This part raises and carries the seat of a drum stool: 8,000 a year, greased, indoors.

Measure from its top end. The seat's socket is bored 22.3 mm, is 43 mm deep, and must also accept the trade's 22.2 mm post. A 16 mm high locking ring with a 28.2 mm bore rides below it. Then comes a fixed nut, Tr 28 x 5 and 28 mm long, whose upper face lies 59 mm from the top end at the lowest setting and 180 mm at the highest. Under the nut is a tube with a 30.4 mm bore.

A plastic guide bush, 55 mm long with a 22.3 mm bore that widens evenly to 23.4 mm at its top, fits on the lower end and is held from below by an M8 bolt and washer. At the highest setting its top enters the nut by 2 mm and stops the travel.

Loads are 1,870 N down, and 202 Nm of bending at the nut's upper face when fully raised. Weight alone must not turn it.

Adding up the highest setting gives the length: 180 mm to the nut, 28 mm through it, and 53 mm more for the bush, 261 mm in all. I turn it from 28 mm C45 bar, so the thread's crests are the bar's own diameter, and zinc-plate it.

Both ends are plain and 22.2 mm across, one for the socket and one for the bush. The thread's root is 22.5 mm, so the threading tool runs out over either end without cutting into it. A 6 mm radius leads from each end up to the thread and leaves no sharp corner there. The bending is highest in the thread itself, at the nut's upper face, so the threading tool's corners must be rounded 0.2 mm; the program draws the root's corners sharp. At the root, 202 Nm on 1,118 mm³ is 181 MPa, well within C45.

The 5 mm lead gives an angle of 3.6 degrees, which greased steel holds by friction. The foot has an M8 thread 18 mm deep in a 24 mm hole, and its mouth is a 60 degree centre that also takes the tailstock.

The part in CadQuery (millimetres):

```python
"""Spindle. z = 0 is its lower end and z runs upward; the top end, from which the brief measures, is at z = 261."""

from math import radians, tan
import cadquery as cq

PIVOT_Z = 260
TOP_HUB_H = 24
SOCKET_H = 28
THREAD_D, LEAD, ROOT_D, ROOT_W = 28, 5, 22.5, 1.8  # Tr 28 x 5, ISO 2904, greased
POST_D, POST_L, RUNOUT_R = 22.2, 45, 6  # the 7/8 inch post that spare seats take; the spindle's foot has the same diameter
CENTRE_D = 9.5
STOP_THREAD = 18
STOP_HOLE = 24
BUSH_L = 55
BUSH_NOSE = 2
RISE = 42  # travel left above the setting that these heights give, where the nut's upper face lies 138 mm from the top end
BOARD_Z = 472
CLOTH = 1
BOLT_D = 8
TAP_HOLE = 6.8
BRACKET_T = 5
NUT_Z = PIVOT_Z + TOP_HUB_H / 2
BRACKET_Z = BOARD_Z - CLOTH
SPINDLE_Z = NUT_Z + SOCKET_H + BUSH_NOSE - RISE - BUSH_L
SPINDLE_L = BRACKET_Z - BRACKET_T - SPINDLE_Z
RUNOUT_L = (RUNOUT_R ** 2 - (RUNOUT_R - (THREAD_D - POST_D) / 2) ** 2) ** 0.5


def turned(points):
    """A round body from its half section (radius, z)."""
    return cq.Workplane("XZ").polyline(points).close().revolve(360, (0, 0), (0, 1))


def thread_turn(root, mouth):
    """One turn of the trapezoidal groove between two diameters, starting at +x."""
    half = ROOT_W / 2 + abs(mouth - root) / 2 * tan(radians(15))
    helix = cq.Wire.makeHelix(LEAD, LEAD, root / 2)
    return (
        cq.Workplane("XZ")
        .polyline([(root / 2, -ROOT_W / 2), (mouth / 2, -half), (mouth / 2, half), (root / 2, ROOT_W / 2)])
        .close()
        .sweep(cq.Workplane(obj=helix), isFrenet=True)
    )


def spindle_end(length):
    """A plain end as (radius, distance from the end); between the last two points a radius leads up to the thread."""
    r = POST_D / 2
    return [(r - 1.5, 0), (r, 1.5), (r, length), (THREAD_D / 2, length + RUNOUT_L)]


groove = thread_turn(ROOT_D, THREAD_D + 1)
foot, post = spindle_end(BUSH_L - BUSH_NOSE), [(r, SPINDLE_L - z) for r, z in spindle_end(POST_L)[::-1]]
spindle = (
    cq.Workplane("XZ")
    .polyline([*post[1:], (0, SPINDLE_L), (0, 0), *foot[:3]])
    .radiusArc(foot[3], RUNOUT_R)
    .lineTo(*post[0])
    .radiusArc(post[1], RUNOUT_R)
    .close()
    .revolve(360, (0, 0), (0, 1))
)
for z in range(BUSH_L - LEAD, int(SPINDLE_L - POST_L), LEAD):
    spindle = spindle.cut(groove.translate((0, 0, z)))
spindle = spindle.cut(
    turned([(0, 0), (CENTRE_D / 2, 0), (BOLT_D / 2, (CENTRE_D - BOLT_D) / 2 / tan(radians(30))), (BOLT_D / 2, STOP_THREAD),
            (TAP_HOLE / 2, STOP_THREAD), (TAP_HOLE / 2, STOP_HOLE - 2), (0, STOP_HOLE)])
)

result = spindle
```
